On a solvent pump, manifolds are screwed to the liquid chambers. At each joint this part keeps the liquid in, and also holds a ball-check cartridge in its bore.

- Datum: the cartridge's axis, in the chamber's flat face.
- Chamber: the face is 52 mm wide, centred on the axis, and ends 20 mm from it on the outward side. The cartridge's bore is chamfered to 27.4 mm at this face.
- Cartridge: 26 mm in diameter, its end flush with the face. At the pump's outlets that end is the tips of four fingers.
- Manifold: a flat face, 1 mm from the chamber's when tightened. Its port is 18 mm wide, centred 3 mm inward of the axis.
- Screws: two M5, 20 mm either side of the axis across the width.
- Liquid: high-purity isopropyl alcohol, 7 bar at most, 15 to 30 °C. Nothing may dissolve into it.
- The joint is opened for service.
- Quantity: 320 a year.

One flat piece can do both jobs if it covers the joint and also overlaps the cartridge. Its hole is 22 mm, so the rubber laps 2 mm over the edge of the 26 mm cartridge and keeps it in place. On the inward side it also laps 3 + 9 - 11 = 1 mm over the manifold's port, too little to throttle the flow.

The material is FFKM sheet, which isopropyl alcohol neither swells nor leaches. PTFE would be as clean, but it creeps under load and the screws would slacken. The sheet is 1.2 mm thick and is squeezed to the 1 mm gap, or by 17%.

The outline is 38 x 52 mm with 4 mm corners. It fills the width of the chamber's face and stops 1 mm short of its outward edge, leaving 8 mm of rubber beside the hole, of which 19 - 13.7 = 5.3 mm bears on the chamber's face. Two 5.5 mm holes let the M5 screws through and locate the piece. It is the same both ways round and either face up, so it can't be fitted wrongly. Die cutting makes the whole outline in one stroke.

The part in build123d (millimetres):

```python
"""Manifold gasket, drawn unsqueezed. The chamber's face is z = 0 and the manifold's is z = GASKET_T; the sheet overlaps each by 0.1."""

from build123d import *

CLEAR = {3: 3.4, 4: 4.5, 5: 5.5, 6: 6.6, 8: 9}  # clearance holes
RIB_W = 52
GASKET_HOLE = 22
MANIFOLD_SCREW = 20
GASKET_T = 1
Z = Vector(0, 0, 1)
ADD, CUT = Mode.ADD, Mode.SUBTRACT


def disc(d, z0, z1, at=((0, 0),), mode=ADD):
    with Locations(*[(x, y, (z0 + z1) / 2) for x, y in at]):
        Cylinder(d / 2, abs(z1 - z0), mode=mode)


def drill(d, at=((0, 0),), z0=-12, z1=12):
    disc(d, z0, z1, at, CUT)


def pad(w, h, r, z0, z1, at=((0, 0),), mode=ADD):
    """Rectangles with corners of radius r, or slots if r is half their width."""
    with BuildSketch(Plane.XY.offset(z0)) as outline:
        with Locations(*at):
            if 2 * r >= min(w, h):
                SlotOverall(max(w, h), min(w, h), rotation=90 * (h > w))
            elif r:
                RectangleRounded(w, h, r)
            else:
                Rectangle(w, h)
    extrude(outline.sketch, z1 - z0, dir=Z, mode=mode)


with BuildPart() as part:
    pad(38, RIB_W, 4, -0.1, GASKET_T + 0.1)
    drill(GASKET_HOLE)
    drill(CLEAR[5], [(0, -MANIFOLD_SCREW), (0, MANIFOLD_SCREW)])

result = part.part
```
